This is the front end of an underwater grab: it seals the rod and carries three fingers. Lengths in mm run forward from the shoulder of the 48 mm arm tube.

The tube's nose enters to 21: 43 across, then 42 with an O-ring at 17, and eight M3 threads at 5.5, evenly spaced, the first 30.5° round from the cutting finger, anticlockwise from ahead. Four M3 screw heads on its end reach 24, up to 19 off the axis. A clip 12 wide at 5 straps this joint into a rail's 48 mm seat, which runs to 63. A nut 28 across slides from 28-62 to 37-71 on a fixed 4 mm pin, 10 off the axis. It moves a 12 mm rod, whose 16 mm collar starts at 152.6; a disc 40 across follows to 167.6. All move 8.8 forward.

The 5 mm fingers pivot 26 off the axis at 167, 120° apart, on 4 mm pins reaching 9 and 15 sideways. One cuts rope, which loads its pivot with 2.2 kN; its anvil, 22 wide, sits from 98 to 152, 19 off the axis. A zinc anode, 24 x 11, sits at 134 on an M4 screw, 120° round from this finger; a countersunk M3 x 8 screw sits at 125, 65° round.

3.5 MPa, sandy sea water. Twelve a year.

Seals, rod guide and finger pivots must share one axis, so they are cut in one piece: aluminium 6061-T6, turned, then milled and hard anodised. The anode's M4 thread is masked, as the hard film would cut the zinc off from the metal.

The rear sleeve slips over the tube and is 3 mm thick at the seal: 3.5 x 24 / 3 = 28 MPa. Eight countersunk holes take its screws. Next is a 30 mm chamber for the nut, with a reamed hole for the guide pin in its end wall. From there the 12 mm bore runs about 80 mm and guides the rod. Three grooves near its front hold two O-rings and a third that wipes off sand.

The front swells to a 64 mm ring with three slots of 5.6 mm for the fingers. Each pivot hole is reamed across its slot. On the shorter side the pin bears on 6.2 x 4 mm, so half of 2.2 kN gives about 45 MPa. A milled flat with two M4 threads takes the anvil.

CAD program (FreeCAD, mm):

```python
"""Grab head. z runs forward along the arm, whose tube has its shoulder at z = 218; x points to the cutting finger."""

import math
import FreeCAD as App
import Part
from FreeCAD import Vector

CAN_R = 24
SEAL_R = 21.5
CAP_SEAL_R = 21
ARM_ROLL = 8
ARM_TUBE = 218
JOINT_Z = 223.5
JOINT_SCREWS = 8
JOINT_STEP = 229
JOINT_ROOM = 243
HEAD_LINE, HEAD_NECK = 246, 253  # a fine groove round the head's collar, and the collar's end
NUT = (246, 280)
GUIDE_R = 10
ROD_R, ROD_SEALS, ROD_COLLAR = 6, (351, 358, 365), (8, 5)  # the seals lie in the head, and the third wipes
HEAD_FLOOR, RING, RING_R = 373, (378, 391), 32
PIVOT = (26, 385)
LUG_R = 12
OPENING = 35
FINGER_SLOT = 5.6
STROKE = round(2 * (PIVOT[0] - LUG_R) * math.tan(math.radians(OPENING / 2)), 1)
LUG_Z = PIVOT[1] - STROKE / 2
DISC_T = 10
ANVIL_X = 19
ANVIL_SCREWS = (326, 340)
ANVIL_ENDS = (316, 370)
ANODE_Z, ANODE_ANGLE, HEAD_R = 352, 120, 23
HEAD_SCREW_Z, HEAD_SCREW_ANGLE = 343, 65  # the screw on top of the head
PITCH = {2.5: 0.45, 3: 0.5, 4: 0.7, 5: 0.8, 6: 1, 8: 1.25, 10: 1}
UP = Vector(0, 0, 1)


def polar(r, degrees):
    return r * math.cos(math.radians(degrees)), r * math.sin(math.radians(degrees))


def turned(corners):
    """A round piece about z, from the corners (radius, z) of its half section."""
    points = [Vector(r, 0, z) for r, z in corners]
    face = Part.Face(Part.makePolygon(points + points[:1]))
    return Part.makeSolid(face.revolve(Vector(0, 0, 0), UP, 360))


def drilled(at, along, d, depth, thread=0, sink=0, reamed=False):
    """A drilled, tapped or countersunk hole, ending in the drill's point.

    thread: its length; sink: countersink's diameter
    """
    r = d / 2
    core = r - PITCH[d] / 2 if thread else r - 0.1 * reamed
    mouth = [(sink / 2, 0), (r, sink / 2 - r)] if sink else [(r, 0)]
    sized = thread or depth - 1
    step = [(r, sized), (core, sized)] if core < r else []
    hole = turned([(0, 0), *mouth, *step, (core, depth), (0, depth + 0.6 * core)])
    hole.Placement = App.Placement(at, App.Rotation(UP, along))
    return hole


def tapped(at, along, d, length):
    return drilled(at, along, d, length + 2 * PITCH[d], length)


def block(x, y, z):
    return Part.makeBox(x[1] - x[0], y[1] - y[0], z[1] - z[0], Vector(x[0], y[0], z[0]))


def groove(r, root, z, width):
    return [(r, z - width / 2), (root, z - width / 2), (root, z + width / 2), (r, z + width / 2)]


def seal_grooves(r, middles, depth=1.2):
    """Grooves for O-rings of 1.5 mm cord on a shaft of radius r; in a bore, the depth is negative."""
    return [corner for z in middles for corner in groove(r, r - depth, z, 2.2)]


PIN_PRESS = 0.02
JOINT_ANGLES = [360 / JOINT_SCREWS * (k + 0.5) for k in range(JOINT_SCREWS)]
DISC = (LUG_Z - DISC_T / 2, LUG_Z + DISC_T / 2)
COLLAR_Z = DISC[0] - ROD_COLLAR[1]


def cross_pins(radius, z, outside, d):
    """Three reamed holes, each square to a finger's plane, right through a round of radius `outside`."""
    half = math.sqrt(outside**2 - (radius - d / 2) ** 2) + 0.5
    turns = [App.Rotation(UP, 120 * k) for k in range(3)]
    return [drilled(turn.multVec(Vector(radius, half, z)), turn.multVec(Vector(0, -1, 0)), d, 2 * half + 1, reamed=True) for turn in turns]


PIVOT_D = 4
NUT_STOP = NUT[1] + STROKE + 0.5  # the nut can take up the play between disc and fingers before it meets the head
COLLAR_ROOM = (ROD_COLLAR[0] + 0.5, COLLAR_Z - 0.6)
HEAD_SECTION = [(SEAL_R + 0.4, ARM_TUBE), (CAN_R - 0.4, ARM_TUBE), (CAN_R, ARM_TUBE + 0.4), *groove(CAN_R, CAN_R - 0.4, HEAD_LINE, 1.5), (CAN_R, HEAD_NECK),
                (21, HEAD_NECK + 3), (21, 336), (HEAD_R, 338), (HEAD_R, 366), (27, RING[0]), (RING_R, RING[0]), (RING_R, RING[1]),
                (22.5, RING[1]), (22, RING[1] - 0.5), (22, HEAD_FLOOR), (COLLAR_ROOM[0], HEAD_FLOOR), COLLAR_ROOM, (ROD_R + 0.4, COLLAR_ROOM[1]),
                (ROD_R, COLLAR_ROOM[1] - 0.4), *reversed(seal_grooves(ROD_R, ROD_SEALS, -1.2)), (ROD_R, NUT_STOP + 0.85),
                (ROD_R + 0.5, NUT_STOP), (15, NUT_STOP), (15, JOINT_ROOM + 0.5), (15.5, JOINT_ROOM), (CAP_SEAL_R, JOINT_ROOM), (CAP_SEAL_R, JOINT_STEP + 2.3),
                (SEAL_R, JOINT_STEP + 0.5), (SEAL_R, ARM_TUBE + 1)]
JOINT_HOLES = [drilled(Vector(*polar(CAN_R, angle + ARM_ROLL), JOINT_Z), Vector(*polar(-1, angle + ARM_ROLL), 0), 3.2, 4, sink=7.4) for angle in JOINT_ANGLES]
HEAD_SCREW = drilled(Vector(*polar(HEAD_R, HEAD_SCREW_ANGLE), HEAD_SCREW_Z), Vector(*polar(-1, HEAD_SCREW_ANGLE), 0), 3, 10.5, 9.5, sink=7.4)
HEAD_HOLES = [*cross_pins(*PIVOT, RING_R, PIVOT_D), drilled(Vector(0, GUIDE_R, NUT_STOP), UP, 4 - PIN_PRESS, 12, reamed=True),
              *[tapped(Vector(ANVIL_X, 0, z), Vector(-1, 0, 0), 4, 9.5) for z in ANVIL_SCREWS], HEAD_SCREW, *JOINT_HOLES,
              tapped(Vector(*polar(HEAD_R, ANODE_ANGLE), ANODE_Z), Vector(*polar(-1, ANODE_ANGLE), 0), 4, 9.5)]
ANVIL_Z = (ANVIL_ENDS[0] - 0.2, ANVIL_ENDS[1] + 0.2)

head = turned(HEAD_SECTION)
ring_edges = [e for e in head.Edges if isinstance(e.Curve, Part.Circle) and abs(e.Curve.Radius - RING_R) < 0.001]
head = head.makeFillet(2, ring_edges)
slot = block((RING_R - 14, RING_R + 14), (-FINGER_SLOT / 2, FINGER_SLOT / 2), (HEAD_FLOOR, HEAD_FLOOR + 20))
head = head.cut([slot.rotated(Vector(0, 0, 0), UP, 120 * k) for k in range(3)])
head = head.cut(block((ANVIL_X, RING_R), (-RING_R, RING_R), ANVIL_Z))
head = head.cut(HEAD_HOLES).removeSplitter()

result = head
Part.show(result)
```
